Datum: the upper jaw's pivot; sizes in mm.

- The middle layer of a crimping machine's fixed jaw. It keeps two hardened 4 mm cheeks 4 apart, so that nuts on two studs can clamp the stack.
- Front stud: an 11.47 collar, 1.2 behind and 25 below; it lifts the jaw by up to 0.6. Rear stud: 7.97 diameter, 56.5 behind and 30.5 below. The jaw slides on it by 0.3.
- A die's tongue hangs between the cheeks from 49.5 to 17.5 in front, down to 21.5 below. The die's body stands on the cheeks, 10 below, and ends 13.5 in front. Neither may touch this layer.
- A strut's eye, radius 8, swings between the cheeks about a point 39 behind and 26 below.
- The upper jaw's boss has radius 10.5 about the datum.
- A mounting lug comes down to 21.5 below, from 56.5 behind.
- The cheeks carry the crimp force.
- 1,500 yearly.

This layer carries clamping and little else, but its thickness sets the slot for die and strut. I cut it from 42CrMo4 plate by laser, harden it like the cheeks and grind it to 4 mm.

The front is cut away down to 22 mm below the pivot. That leaves 0.5 mm under the die's tongue, so the die bears on the cheeks alone.

Round the strut's eye the plate drops to 35 mm below the pivot, 1 mm clear of the eye. A strip 4 mm high joins the two stud holes underneath.

The top is hollowed to a 50 mm radius under the upper jaw's boss, which leaves room when the jaw is lifted. The front bore is 11.5 mm, only 0.03 mm over its collar, and a laser holds about 0.1 mm. So I cut that bore to 11.2 mm and grind it to size after hardening. The rear hole is a slot 8.1 mm wide with 0.3 mm between its centres, which gives the jaw its slide.

The part in build123d (millimetres):

```python
"""Lower filler."""

from build123d import *

PLATE_T = 4
PLATE_BOTTOM = -39
MAIN_STUD = (0.5, -25)
REAR_STUD = (56.5, -30.5)
COLLAR_D = 11.5
COLLAR_THROW = 0.7
TAIL_SLOT = (0.3, 8.1)  # between its centres, and wide: the lower jaw's tail slides on the rear stud
COLLAR_AT, TAIL_SLOT_AT = (MAIN_STUD[0] + COLLAR_THROW, MAIN_STUD[1]), (REAR_STUD[0] + TAIL_SLOT[0] / 2, REAR_STUD[1])
JAW_NOSE = -48
LOWER_SEAT = -10
ANCHOR_PIN = (39, -26)
EYE_R = 8
LUG_R = 8.5
HEEL_R = 7.5
HOLLOW_AT, HOLLOW_R = (6.5, -11.8), 50  # the lower jaw's top is ground hollow under the boss
STRUT_ROOM = [(28.5, ANCHOR_PIN[1] + LUG_R, 4), (19, LOWER_SEAT)]  # and falls away before the strut
DIE_AT = -31
DIE_L = 35
TONGUE_H = 11.5
TONGUE_PLAY = 0.25


def plus(a, b):
    return (a[0] + b[0], a[1] + b[1])


def outline(points):
    """A polygon of (x, y) or (x, y, corner radius)."""
    with BuildSketch() as shape:
        Polygon(*[p[:2] for p in points], align=None)
        for p in points:
            if len(p) > 2:
                fillet(shape.vertices().sort_by_distance((p[0], p[1], 0))[0], p[2])
    return shape.sketch


def lower_jaw_outline(top):
    """The lower jaw's chin, belly and tail with the stud holes; top runs on from the tail past the strut."""
    heel = plus(REAR_STUD, (HEEL_R, HEEL_R))
    with BuildSketch() as shape:
        add(outline([(JAW_NOSE, LOWER_SEAT - 6, 6), (-22, PLATE_BOTTOM, 8), (heel[0], PLATE_BOTTOM, 3), (*heel, 3), *top, *STRUT_ROOM, (JAW_NOSE, LOWER_SEAT, 1)]))
        with Locations(plus(HOLLOW_AT, (0, HOLLOW_R))):
            Circle(HOLLOW_R, mode=Mode.SUBTRACT)
        with Locations(COLLAR_AT):
            Circle(COLLAR_D / 2, mode=Mode.SUBTRACT)
        with Locations(TAIL_SLOT_AT):  # its length ends the closure's setting at 55 degrees
            SlotCenterToCenter(*TAIL_SLOT, mode=Mode.SUBTRACT)
    return shape.sketch


under = ANCHOR_PIN[1] - EYE_R - 1
with BuildPart() as filler:
    with BuildSketch():
        add(lower_jaw_outline([(51.5, REAR_STUD[1] + HEEL_R, 2), (46, under, 6), (STRUT_ROOM[0][0], under, 6)]))
        with Locations((DIE_AT + DIE_L / 2 + TONGUE_PLAY, LOWER_SEAT)):  # room for the die, which bears on the ground cheeks alone
            RectangleRounded(2 * DIE_L, 2 * TONGUE_H + 1, 2, align=(Align.MAX, Align.CENTER), mode=Mode.SUBTRACT)
        fillet(vertices().sort_by(Axis.X)[0], 0.8)
    extrude(amount=PLATE_T / 2, both=True)

result = filler.part
```
